A plastic feeder bowl is held to its drive by one central M8 screw, and this part spreads the screw's force over the bowl's hub.

- The hub has a round recess, Ø40.4 and 4 deep, with a Ø9 hole through its middle. The bowl's floor slopes away from the recess's edge.
- Under the screw's head (button head, Ø14) lie three nested disc springs, Ø16 and 2.8 high under load. They press with 3 kN and must stay centred.
- The bowl is cast polyamide and creeps, so the pressure on it should stay under 5 MPa.
- M3 x 8 screws rain onto this part from a chute above. They must slide off to the floor and not collect.
- It shakes 100 times a second with the bowl.
- We need 200 a year.

The recess gives the diameter: Ø40, with 0.4 of play. On the Ø9 hole that leaves 1,190 mm² of contact, and 3,030 N / 1,190 = 2.5 MPa, half of what the polyamide is allowed.

The top does the second job. The rim is 4 high and ends level with the hub. From there a cone climbs 6 over a radius of 8, about 37°, so a falling screw slides off onto the bowl's own slope.

At the top, a counterbore Ø16.5 x 3 centres the disc springs and sinks them just below the surface, so no screw can wedge beside them. Under it 7 mm of metal remain to carry the force outward.

It is turned from 6061 bar: light, because it swings with the bowl, and finished in a few cuts. Drill and counterbore follow in the same clamping before parting off. Black anodising hardens the cone against the screws.

CAD program (CadQuery, mm):

```python
"""Bowl washer."""

import cadquery as cq

CLEAR = {3: 3.4, 4: 4.5, 5: 5.5, 6: 6.6, 8: 9, 10: 11, 12: 13.5}
HUB_R = 20
HUB_Z = 31
CAP_Z = 27
CAP_T = 10
CAP_RECESS = (16.5, 3)

washer = (
    cq.Workplane("XZ")
    .polyline([(0, 0), (HUB_R, 0), (HUB_R, HUB_Z - CAP_Z), (HUB_R - 8, CAP_T), (0, CAP_T)])
    .close()
    .revolve(360, (0, 0, 0), (0, 1, 0))
    .faces(">Z")
    .workplane(origin=(0, 0, CAP_T))
    .cboreHole(CLEAR[8], *CAP_RECESS)
)

result = washer
```
